It joins a paste dispenser to a robot's tool face. Datum: the face's centre; X toward the dispenser, Z back toward the arm.

- Tool face ISO 9409-1-50-4-M6: recess 31.5 H7, 6.2 deep; four M6 threads, 8 deep, at 45° on a 50 mm circle; 6 mm pin hole at x = 25.
- Stepper motor at x = 78, on the arm's side: 42 mm square, M3 threads 31 mm apart, pilot 22 × 2 mm, shaft 5 mm.
- Pump below, on the same axis: 43 mm square, pilot 22 × 2.3 mm, held by long screws into two of the motor's threads. The motor must stay on when the pump comes off.
- Feed screw: top at z = −10, under a thrust bearing 12 × 4 mm.
- Inlet block on the pump's −Y side, 24 × 10 mm: M3 threads at x = 71 and 85, y = −26.5.
- Load: 15 N m.
- 2,000 a year.

Motor and pump must share one axis, and the tool face wants a close spigot. So this is milled from 6061 plate, and both 22 mm pilots are cut true to one reamed hole for the shaft.

The plate is 9 mm thick. The motor's recess goes 2.2 mm down from the top, and the thrust bearing's seat comes up to z = −6. That leaves 3.8 mm of metal to take the screw's push.

The neck is 30 mm wide. At 15 N m it sees 15,000 / (30 × 9² / 6) = 37 MPa, far below the alloy's yield.

A 31.48 mm spigot, 4 mm high, centres it in the recess, and a dowel at x = 25 sets the angle. M6 heads are sunk to leave 3.6 mm under them.

Two opposite motor holes are counterbored from below for the motor's own screws. The other two let the pump's screws through. A 24 mm wide tab holds the inlet block.

The part in build123d (millimetres):

```python
"""Dispenser bracket. The origin lies on the axis of motor and pump, 78 mm along X from the tool face's centre, level with that face."""

import math
from dataclasses import dataclass
from functools import cache
from build123d import *

SEAM_GAP = 0.3
PRESS = 0.02
LEAD_IN, EDGE, REAMER_SHORT = 0.5, 0.3, 0.5
PITCH = {2: 0.4, 2.5: 0.45, 3: 0.5, 4: 0.7, 6: 1}
CLEAR = {2: 2.4, 2.5: 2.9, 3: 3.4, 4: 4.5, 6: 6.6}
CAP_HEAD = {2.5: (4.5, 2), 3: (5.5, 2.5), 6: (10, 5)}  # ISO 4762: across, key
BUTTON_HEAD = {2.5: (4.7, 1.4, 1.5), 3: (5.7, 1.65, 2), 4: (7.6, 2.2, 2.5)}  # ISO 7380: across, high, key
GEAR_FLOOR = 5
SHORT_POST = 6
LONG_POST = 15
CARRIER_T = 1.5
BOARD_T = 1.6
WIRE_PLATE_T = 1
PILOT_HEIGHT = 3
BRAKE_WASHER_T = 1.2
CIRCLIP_PLAY = 0.1
STAR_T = 1.5
SHIM_T = 0.5
TUBE_BOSS = 3.5
TUBE_STOP = 1.5
BUSH_WALL = 1
PIN_D = 4
PIN_STROKE = 2.5
CAP_WELL_DEPTH = 3.7
CAP_FLOOR = 1.5


def tan(degrees):
    return math.tan(math.radians(degrees))


def polar(r, degrees, z=0):
    return Vector(r * math.cos(math.radians(degrees)), r * math.sin(math.radians(degrees)), z)


@dataclass(eq=False)
class Size:
    """One size of joint module. Z is the joint's axis, toward the cap; X runs out of the side port."""

    name: str
    r: float  # outside radius
    nose: float  # axis crossing to the output end
    port: float  # axis to the mouth of the side port
    rim: float  # height of the slanted rim on the axis
    slant: float
    blend: float  # radius between body and port
    crown: float  # radius round the cap's top
    bulge: float  # how far the cap is drawn out toward the port
    socket: float  # depth of the seam's socket
    lap: float  # how far the band reaches over the seam
    band_t: float
    spigot_r: float
    seam_screw: tuple  # thread, length, count
    gear_r: float
    gear_screw: tuple  # thread, length, count, radius
    flange_screw: tuple
    spline_r: float
    flex_r: float
    stack: tuple  # flange, circular spline, crossed roller bearing, flexspline brim, seal plate
    stator: tuple  # radius, core length, end winding
    rotor_r: float
    bearing: tuple  # bore, outside, width
    tube_d: float
    circlip: tuple  # DIN 471: thickness, groove diameter
    shim_d: float  # DIN 988, outside
    brake_washer: tuple  # strip, nested turns, how far it is pressed (up to 1200 MPa in the strip), newtons as fitted
    lip_seal: tuple  # outside, width

    def __post_init__(s):
        s.shaft_r, s.seat_r, s.bearing_w = s.bearing[0] / 2, s.bearing[1] / 2, s.bearing[2]
        s.stator_r, s.tube_r = s.stator[0], s.tube_d / 2
        s.cam_r, s.rotor_seat_r, s.land_r, s.collar_r = (s.shaft_r + step for step in (0.5, 1, 1.5, 2))
        s.tube_seat_r, s.tube_bore_r = s.tube_r - 0.25, s.tube_r - 1
        s.bush_r = s.tube_seat_r + BUSH_WALL
        s.clip_t, s.clip_groove_w, s.clip_root_r = s.circlip[0], s.circlip[0] + CIRCLIP_PLAY, s.circlip[1] / 2
        s.lip_seat_r, s.lip_w = s.lip_seal[0] / 2, s.lip_seal[1]
        s.rebate_r = s.r - s.band_t
        s.slide_r = s.rebate_r - 1.1
        s.head_seat_r = s.rebate_r - BUTTON_HEAD[s.seam_screw[0]][1] - 0.1
        s.head_seat_w = BUTTON_HEAD[s.seam_screw[0]][0] + 0.2
        s.board_r, s.post_r, s.way_r = s.r - 3.8, s.r - 7, s.r - 6.7
        s.pin_r, s.tie_r = s.stator_r + 3.2, s.way_r - 7.5
        s.star_r = s.pin_r - PIN_D / 2 - 0.5
        s.output_ring_r, s.motor_ring_r = s.tube_r + 4.5, s.tube_r + 8
        # Heights along the axis, from the output end to the cap
        s.z_mouth = -s.nose - SEAM_GAP
        s.z_spigot = s.z_mouth - s.socket + 0.2
        s.z_boss = s.z_spigot - TUBE_BOSS
        s.z_tube = s.z_boss + TUBE_STOP
        s.z_spline = -s.nose + s.stack[0]
        s.z_roller = s.z_spline + s.stack[1]
        s.z_brim = s.z_roller + s.stack[2]
        s.z_seal = s.z_brim + s.stack[3]
        s.z_shoulder = s.z_seal + s.stack[4]
        s.z_pilot = s.z_spline + PILOT_HEIGHT
        s.z_front = s.z_pilot - s.bearing_w
        s.z_flange_screw = s.z_spigot + s.flange_screw[0] + 0.5
        s.z_pocket = s.z_shoulder + GEAR_FLOOR
        s.z_core = s.z_shoulder + 1 + s.stator[2]
        s.z_core_top = s.z_core + s.stator[1]
        s.z_winding = s.z_core_top + s.stator[2]
        s.z_rear = s.z_winding + 1
        s.z_deck = s.z_rear + s.bearing_w + 1
        s.z_star = s.z_deck + PIN_STROKE
        s.z_lower_clip = s.z_star - SHIM_T - s.clip_t
        s.z_brake_washer = s.z_star + STAR_T + SHIM_T
        s.z_upper_clip = s.z_brake_washer + BRAKE_WASHER_T + SHIM_T
        s.z_carrier = s.z_deck + SHORT_POST
        s.z_board = s.z_carrier + CARRIER_T + SHORT_POST
        s.z_ring_top = s.z_board - 1.8
        s.z_shaft_end = s.z_ring_top - 2.4
        s.z_motor_ring = s.z_upper_clip + s.clip_groove_w
        s.z_tube_top = s.z_board + BOARD_T - 0.2
        s.z_wire_plate = s.z_board + BOARD_T + SHORT_POST
        s.z_cap_seat = s.z_wire_plate + WIRE_PLATE_T + LONG_POST
        s.z_top = s.z_cap_seat + CAP_FLOOR + CAP_WELL_DEPTH
        s.rim_place = Pos(0, 0, s.rim) * Rot(0, -s.slant, 0)
        s.port_place = Pos(s.port, 0, 0) * Rot(0, 90, 0)


SMALL = Size("Small", r=31.5, nose=43.3, port=41.75, rim=29, slant=10, blend=4, crown=6, bulge=1, socket=5.8, lap=0.9, band_t=1,
             spigot_r=27, seam_screw=(2.5, 6, 6), gear_r=28, gear_screw=(2.5, 16, 6, 25.3), flange_screw=(2.5, 8, 6, 18.8),
             spline_r=22, flex_r=14, stack=(2, 9, 8.5, 1.5, 2), stator=(19, 12, 3), rotor_r=12, bearing=(15, 24, 5), tube_d=10,
             circlip=(1, 14.3), shim_d=21, brake_washer=(0.15, 3, 0.5, 70), lip_seal=(23, 3))
TOOL_BOLT_R = 25
TOOL_BOLT = 6
TOOL_RECESS_D = 31.5
TOOL_PIN_D = 6
PUMP_OFFSET = 78
PUMP_SIDE = 43
PUMP_CORNER = 3
BRACKET_T = 9
BRACKET_NECK = 30
BRACKET_SPIGOT, BRACKET_SPIGOT_PLAY = 4, 0.02  # 31.5 h7, for the recess of ISO 9409-1
INLET_WIDTH = 24
INLET_PROUD = 10
TAB_SCREW_X = 7
INLET_SCREW_SINK = 3.5
STEPPER_HOLES = 31
STEPPER_PILOT_D = 22
STEPPER_PILOT = 2
AUGER_TOP = -10
PUMP_PILOT = 2.3
PILOT_ROOM = 0.2
THRUST_D = 12
THRUST_T = 4


def outline(points):
    """A closed outline through (x, y), (x, y, "c", chamfer) and (x, y, "r", radius)."""
    with BuildSketch() as sketch:
        with BuildLine():
            Polyline(*[p[:2] for p in points], close=True)
        make_face()
        for x, y, kind, size in (p for p in points if len(p) == 4):
            corner = sketch.vertices().sort_by_distance((x, y, 0))[0]
            (chamfer if kind == "c" else fillet)(corner, size)
    return sketch.sketch


def section(points):
    """Half the section of a round piece, from (radius, height) points."""
    return Plane.XZ * outline(points)


def circle_places(r, z, angles, down=False):
    """Places on a bolt circle, with Z out of the face."""
    return [Pos(polar(r, a, z)) * Rot(180 * down, 0, 0) for a in angles]


def spaced(count, offset=0.5):
    return [(k + offset) * 360 / count for k in range(count)]


@dataclass
class Holes:
    """Like holes, each sunk along -Z of its place. A tapped hole has its thread's diameter and depth."""

    places: list
    d: float
    depth: float
    kind: str = "drilled"  # drilled, flat (bottom), reamed or tapped
    through: bool = False
    pitch: float = 0
    lead: float = 0  # chamfer at the mouth

    def __post_init__(h):
        h.pitch = h.pitch or PITCH.get(h.d, 0)
        h.pilot_d = round({"tapped": h.d - h.pitch, "reamed": h.d - 0.2}.get(h.kind, h.d), 2 if h.d <= 3 and h.kind == "tapped" else 1)
        h.pilot_depth = h.depth + (0 if h.through else {"tapped": 2 * h.pitch, "reamed": REAMER_SHORT}.get(h.kind, 0))


def cutters(*groups):
    """The solids that these holes take away."""
    solids = []
    for h in groups:
        point = 0 if h.through or h.kind == "flat" else h.pilot_d / 2 / tan(59)
        step = [(h.pilot_d / 2, -h.depth), (h.pilot_d / 2, -h.pilot_depth)] if h.pilot_depth > h.depth else []
        mouth = [(h.d / 2 + h.lead, 0), (h.d / 2, -h.lead)] if h.lead else [(h.d / 2, 0)]
        with BuildPart() as hole:
            revolve(section([(0, 0), *mouth, (h.d / 2, -h.depth), *step, (0, -h.pilot_depth - point)]))
        solids += [place * hole.part for place in h.places]
    return solids


INLET_Y = -(PUMP_SIDE + INLET_PROUD) / 2
MOTOR_SCREW_ANGLES = (135, 315)
MOTOR_SCREW_Z = -4
BRACKET_SCREW_Z = -3.6


def stepper_places(z, angles=spaced(4), down=False):
    return circle_places(STEPPER_HOLES / math.sqrt(2), z, angles, down)


def tab_screw_places(z):
    return [Pos(x, INLET_Y, z) for x in (-TAB_SCREW_X, TAB_SCREW_X)]


def bracket_screw_places(z):
    return [Pos(-PUMP_OFFSET, 0) * p for p in circle_places(TOOL_BOLT_R, z, spaced(4), down=True)]


def chamfered_square(side, corner):
    with BuildSketch() as sketch:
        Rectangle(side, side)
        chamfer(sketch.vertices(), corner)
    return sketch.sketch


def pump_outline():
    return chamfered_square(PUMP_SIDE, PUMP_CORNER)


def bracket_outline():
    with BuildSketch() as sketch:
        add(pump_outline())
        with Locations((-PUMP_OFFSET, 0)):
            Circle(SMALL.r)
        with Locations((-PUMP_OFFSET / 2, 0)):
            Rectangle(PUMP_OFFSET, BRACKET_NECK)
        with Locations((0, INLET_Y)):
            Rectangle(INLET_WIDTH, INLET_PROUD)
        neck = [v for v in sketch.vertices() if abs(abs(v.Y) - BRACKET_NECK / 2) < 0.01]
        tab = [v for v in sketch.vertices() if abs(abs(v.X) - INLET_WIDTH / 2) < 0.01 and v.Y > INLET_Y]
        fillet(neck + tab, 3.5)  # the cutter's radius
    return sketch.sketch


def bracket_holes():
    bolts, below = bracket_screw_places(-BRACKET_T), [Pos(0, 0, -BRACKET_T) * Rot(180, 0, 0)]
    return {"bolt heads": Holes(bolts, CAP_HEAD[TOOL_BOLT][0] + 0.5, BRACKET_T + BRACKET_SCREW_Z, "flat"),
            "bolts": Holes(bolts, CLEAR[TOOL_BOLT], BRACKET_T, through=True),
            "pin": Holes([Pos(TOOL_BOLT_R - PUMP_OFFSET, 0)], TOOL_PIN_D - PRESS, BRACKET_T, "reamed", through=True),
            "motor pilot": Holes([Pos()], STEPPER_PILOT_D, STEPPER_PILOT + PILOT_ROOM, "flat", lead=EDGE),
            "pump pilot": Holes(below, STEPPER_PILOT_D, PUMP_PILOT + PILOT_ROOM, "flat", lead=EDGE),
            "thrust": Holes(below, THRUST_D + 0.1, BRACKET_T + AUGER_TOP + THRUST_T, "flat"),
            "shaft": Holes([Pos()], TOOL_PIN_D - PRESS, BRACKET_T, "reamed", through=True),  # the datum of both pilots
            "screw heads": Holes(stepper_places(-BRACKET_T, MOTOR_SCREW_ANGLES, True), CAP_HEAD[3][0] + 0.5, BRACKET_T + MOTOR_SCREW_Z, "flat"),
            "tab heads": Holes(tab_screw_places(0), CAP_HEAD[3][0] + 0.5, INLET_SCREW_SINK, "flat"),
            "screws": Holes(stepper_places(0) + tab_screw_places(0), CLEAR[3], BRACKET_T, through=True)}


@cache
def make_dispenser_bracket():
    with BuildPart() as bracket:
        extrude(bracket_outline(), amount=-BRACKET_T)
        with BuildSketch():
            with Locations((-PUMP_OFFSET, 0)):
                Circle((TOOL_RECESS_D - BRACKET_SPIGOT_PLAY) / 2)
        extrude(amount=BRACKET_SPIGOT)
        chamfer(bracket.edges().group_by(Axis.Z)[-1], LEAD_IN)
        add(cutters(*bracket_holes().values()), mode=Mode.SUBTRACT)
    return bracket.part


result = make_dispenser_bracket()
```
